- Closes the back of a demonstration cabinet's upper half and carries a screen on its inner side.
- Opening in the frame: 1640 x 889 mm. Origin at its middle, x across, y up.
- Twelve clips with M5 threads stand in the frame: at x = -550, 0 and 550 with y = ±433.5, and at x = ±809 with y = -424.5, 0 and 424.5.
- Screen: 7 kg, four M6 threads on a 200 mm square centred at x = 0, y = 146.5, its weight about 50 mm from the panel.
- It must come off from outside for service and accept an earth connection.
- Seen from behind at shows; indoors.
- Ten a year.

The clips hold the edge at twelve points, so a flat sheet without flanges will do: 1.52 mm DC01 steel, laser-cut and powder coated. It weighs about 17 kg. Steel also lets an earth stud be welded on.

The panel is 1638 x 887 mm, which leaves 1 mm to the frame all round, with 2 mm corner radii. Twelve 5.5 mm holes match the clips and give some play for the frame's tolerance.

The screen hangs on four 6.6 mm holes. Its moment is 7 x 9.81 x 0.05 = 3.4 N m; over the 200 mm between upper and lower screws that is 17 N of pull, which thin sheet bears. The screws go in from outside, so screen and panel come away together.

The price of having no flanges is a large flat face that can drum when knocked, and cut edges that must be deburred before coating.

The part in build123d (millimetres):

```python
"""Upper rear panel."""

from build123d import *

X = Vector(1, 0, 0)
Y = Vector(0, 1, 0)
CLEAR = {2: 2.4, 3: 3.4, 4: 4.5, 5: 5.5, 6: 6.6, 8: 9}
SHEET = 1.52
WIDTH = 1720
HEIGHT = 1860
DECK = 891
BAR = 40
RAIL_H = 80
IN_X = WIDTH / 2 - BAR
ROOF = HEIGHT - RAIL_H
HIGH_H, HIGH_Z = ROOF - DECK, (ROOF + DECK) / 2  # the chamber's openings
BLOCK_SCREW = 11
PANEL_X = (-550, 0, 550)
CORNER_SCREW = 20
WALL_SCREEN_Z = 1482
TV_VESA = 200


def corners(length, width, x=0, y=0):
    return [(x + a * length / 2, y + b * width / 2) for a in (-1, 1) for b in (-1, 1)]


def slab(length, width, z0, z1, r=0, x=0, y=0):
    with BuildPart() as part:
        with BuildSketch(Plane.XY.offset(z0)):
            with Locations((x, y)):
                RectangleRounded(length, width, r) if r else Rectangle(length, width)
        extrude(amount=z1 - z0)
    return part.part


def block_spots(width, height, top, bottom, sides=()):
    """Where a panel's screws stand, and the way from the frame to each."""
    spots = [((x, a * (height / 2 - BLOCK_SCREW)), Y * -a) for a, xs in ((-1, bottom), (1, top)) for x in xs]
    return spots + [((a * (width / 2 - BLOCK_SCREW), b * (height / 2 - CORNER_SCREW)), X * -a) for a in sides for b in (-1, 0, 1)]


HIGH_SPOTS = block_spots(2 * IN_X, HIGH_H, PANEL_X, PANEL_X, (-1, 1))


def panel(height, spots):
    with BuildPart() as sheet:
        add(slab(2 * IN_X - 2, height - 2, 0, SHEET, 2))
        with Locations(*[spot for spot, _ in spots]):
            Hole(CLEAR[5] / 2)
    return sheet.part


with BuildPart() as rear:
    add(panel(HIGH_H, HIGH_SPOTS))
    with Locations(*corners(TV_VESA, TV_VESA, 0, WALL_SCREEN_Z - HIGH_Z)):
        Hole(CLEAR[6] / 2)

result = rear.part
```
